When the lid of our shaker incubator is shut, it rests on two posts near its front corners. Each post needs a soft end that lands quietly on the plastic deck, does not mark it, and stays on when the lid is open.

The post is 9 mm in diameter at its tip and widens by 0.5° a side. It is hollow and open at the tip. A rib joins it 14 mm above the tip, so only that length is free. With the lid shut, the tip stands 3 mm above the deck. A lid wall and the moving platform leave room for 14 mm in diameter.

The lid's moment is about 0.6 N m and the posts are 195 mm from the hinges, so the pair carries about 3 N. Air inside reaches 80 °C; users wipe with 70% ethanol. Please plan for 4,000 a year.

A cap that grips by its own stretch needs no screw or glue. Silicone does this, and stays soft at 80 °C; the cap is compression moulded.

- **Bore.** It is 8.7 mm where the post is 9 mm, so it stretches by 3%, and it has the post's own 0.5° taper, so the grip is even along its length. It is 13 mm deep, which uses the free post but stops 1 mm short of the rib.
- **End.** The end wall is 3 mm thick and fills the gap between the post's tip and the deck.
- **Outside.** A diameter of 12 mm leaves a wall of 1.5 to 1.65 mm, which still stretches easily over the post by hand. The lower edge is rounded by 0.6 mm.
- **Hole.** A 4 mm hole through the end lets air out as the cap is pushed on. Without it, trapped air would push against the cap.

The model, in CadQuery:

```python
"""Bumper."""

from math import radians, tan
import cadquery as cq

POST_D = 9
BUMPER_D = 12
BUMPER_L = 16
BUMPER_END = 3


def slope(angle):
    return tan(radians(angle))


def pin(d, length, draft=0.5):
    """A drafted boss or core pin along +z, d across at z = 0; a negative draft narrows it."""
    return cq.Workplane(obj=cq.Solid.makeCone(d / 2, d / 2 + length * slope(draft), length))


result = (
    cq.Workplane("XY")
    .circle(BUMPER_D / 2)
    .extrude(BUMPER_L)
    .faces("<Z")
    .edges()
    .fillet(0.6)
    .cut(pin(POST_D - 0.3, BUMPER_L).translate((0, 0, BUMPER_END)))  # stretched over the post
    .faces("<Z")
    .workplane(origin=(0, 0, 0))
    .hole(4)
)
```
